- The threaded mouth of a charger holder on a cream dispenser. Screwing it on drives the charger onto a piercing point.
- Datum: the holder's open end; lengths run inward, with the holder fully tight.
- Dispenser: a male M22 × 1.5 thread from 13.4 to 21.4 mm, on a 22.2 mm boss that continues out past the datum.
- Cup: drawn 304, 21.6 mm outside and 19.2 mm inside, its open rim at 28 mm. Permanent joint.
- Charger: 17.8 mm in diameter, dropped in through the collar.
- A soft sleeve, 27.3 mm across at its edge, is moulded over the holder from 17 mm inward. It is bonded to the cup and keyed to a knurl on this part.
- Load: 400 N of axial pull with 2.5 N·m of torque. Piercing starts 2.6 mm before the holder is tight.
- Often screwed on and off, with wet hands; dishwasher.
- Made 50,000 times a year.

A wall thick enough for a thread is more than the 1.2 mm cup can offer, so the thread gets its own piece. It is turned from 304 tube, which welds to the cup and wastes little metal.

The M22 × 1.5 thread runs from 14 to 24 mm. When piercing starts, 4.8 mm of the boss's thread is already in it, about three turns. In front of it a plain 23.2 mm bore slides over the boss, so the holder is roughly in line before the thread catches.

Behind the thread the bore is 20.4 mm, which lets the charger through. At 28 mm a socket of 21.7 mm, 3 mm deep, takes the cup's rim and centres it for the weld.

Outside, the collar widens from 25.8 to 26.8 mm, then steps down to 25.2 mm at 17 mm. The sleeve ends against this step, which shields the inner 0.8 mm of its 1.05 mm edge; the outer 0.25 mm stands proud. That leaves 1.6 mm of steel outside the thread.

On a smooth seat nothing would key the sleeve to the collar, and its edge could work loose. So the seat has a straight knurl of 0.8 mm pitch, cut 0.3 mm deep from 20 mm to the collar's inner end, which keeps the sleeve from turning. A groove from 18 to 19 mm, also 0.3 mm deep, keeps the sleeve's edge from drawing back from the step. Under knurl and groove, 1.3 mm of steel remains outside the thread.

The model, in CadQuery:

```python
"""Holder collar."""

import cadquery as cq

inlet_thread = 22
collar_d0 = 25.8
collar_d1 = 26.8
collar_step = 17
cup_t = 1.2
cup_bore = 19.2
collar_bore, lead_d, lead_l, collar_thread_z, sleeve_seat_d = 20.4, 23.2, 14, 24, 25.2
cup_z, collar_l = 28, 31  # the cup is welded into a turned collar under the sleeve, where an ironing press would leave one piece
cup_d = cup_bore + 2 * cup_t
cup_socket_d = cup_d + 0.1
knurl_z, knurl_depth, knurl_flutes = 20, 0.3, 99  # keys the sleeve against turning; 99 flutes give 0.8 mm pitch
groove_z0, groove_z1 = 18, 19  # holds the sleeve's edge at the step
groove_d = sleeve_seat_d - 2 * knurl_depth


def half_section(*points):
    """The face that a round piece is revolved from; a point is (diameter, height)."""
    return cq.Workplane("XZ").polyline([(d / 2, z) for d, z in points]).close()


collar_outline = [(collar_d0 - 0.6, 0), (collar_d0, 0.3), (collar_d1, collar_step), (sleeve_seat_d, collar_step),
                  (sleeve_seat_d, groove_z0), (groove_d, groove_z0), (groove_d, groove_z1), (sleeve_seat_d, groove_z1), (sleeve_seat_d, collar_l)]

collar = half_section(
    *collar_outline, (cup_socket_d, collar_l), (cup_socket_d, cup_z), (collar_bore, cup_z), (collar_bore, collar_thread_z),
    (inlet_thread, collar_thread_z), (inlet_thread, lead_l), (lead_d, lead_l), (lead_d, 0)
).revolve(360, (0, 0, 0), (0, 1, 0))

# square cutters, each with one corner inward, run out past the collar's inner end
knurl = (
    cq.Workplane("XY", origin=(0, 0, knurl_z))
    .polarArray(sleeve_seat_d / 2, 0, 360, knurl_flutes)
    .polygon(4, 2 * knurl_depth)
    .extrude(collar_l - knurl_z + 1)
)

result = collar.cut(knurl)
```
